On our cargo drone each motor stands on a steel post, which plugs into an aluminium leg tube and is held there by one M8 cross bolt. I need the piece that reinforces the leg where that bolt passes.

Take the leg's top end as datum. The leg is 32 mm outside and 27.2 mm inside. The bolt's axis lies 15 mm below the datum, square to the leg. The post, 26.9 mm in diameter, rises out of the top and must stay free to be drawn out for transport. The bolt has a 13 mm head and a lock nut 13 mm across flats.

The lift pulls the post upward with up to 2 kN. The piece stays on the leg for good and lives outdoors. We need 180 a year.

The bolt's head and nut need flat seats, and the thin leg needs more metal round the hole. A ring bonded on the leg gives both. It is turned from 6061 tube and anodised.

- The bore is 32.3 mm, which leaves 0.15 mm of glue all round the leg.
- The outside is 42 mm, with two flats 38 mm apart. Each flat is about 18 mm wide, so the nut fits on it, being 15 mm across its corners. Behind the flats 2.85 mm of wall remains.
- It is 30 mm tall with the 8.2 mm hole at mid-height. Its top is therefore flush with the leg's, and the hole has 11 mm of metal above and below.

If all of the 2 kN passed through the glue, it would see 2000 / (π × 32 × 30) = 0.7 MPa. Both ends have 0.5 mm chamfers.

The part in build123d (millimetres):

```python
"""Post collar. It stands on z = 0; the leg's top end, the datum, is at z = 30, and the bolt lies along x."""

import math
from build123d import *

GLUE_PLAY = 0.3
EYE_D = 8.2
LEG_D = 32
COLLAR_D, COLLAR_FLATS, COLLAR_H = 42, 38, 30


def turned(profile):
    """Revolves a closed (radius, z) outline about Z."""
    with BuildPart() as part:
        with BuildSketch(Plane.XZ):
            Polygon(*profile, align=None)
        revolve(axis=Axis.Z)
    return part.part


def ring_profile(bore, outside, length, edge=0.4):
    a, b = bore / 2, outside / 2
    return [(a + edge, 0), (b - edge, 0), (b, edge), (b, length - edge), (b - edge, length), (a + edge, length), (a, length - edge), (a, edge)]


def drilled(at, along, diameter, depth, point=True):
    """The room of a hole that starts at a point, with the cone of a 140 degree drill."""
    r = diameter / 2
    return Plane(at, z_dir=along) * turned([(0, 0), (r, 0), (r, depth), (0, depth + (r * math.tan(math.radians(20)) if point else 0))])


def through(at, along, diameter, length):
    return drilled(Vector(at) - Vector(along).normalized() * length / 2, along, diameter, length, False)


LEG_SEAT_R = (LEG_D + GLUE_PLAY) / 2


def collar_outline():
    with BuildSketch() as outline:
        Circle(COLLAR_D / 2)
        Rectangle(COLLAR_FLATS, 2 * COLLAR_D, mode=Mode.INTERSECT)
    return outline.sketch


COLLAR_PROFILE = ring_profile(2 * LEG_SEAT_R, COLLAR_D, COLLAR_H, 0.5)

with BuildPart() as collar:
    add(turned(COLLAR_PROFILE))
    with BuildSketch():
        add(collar_outline())
    extrude(amount=COLLAR_H, mode=Mode.INTERSECT)
    add(through((0, 0, COLLAR_H / 2), (1, 0, 0), EYE_D, COLLAR_D), mode=Mode.SUBTRACT)

result = collar.part
```
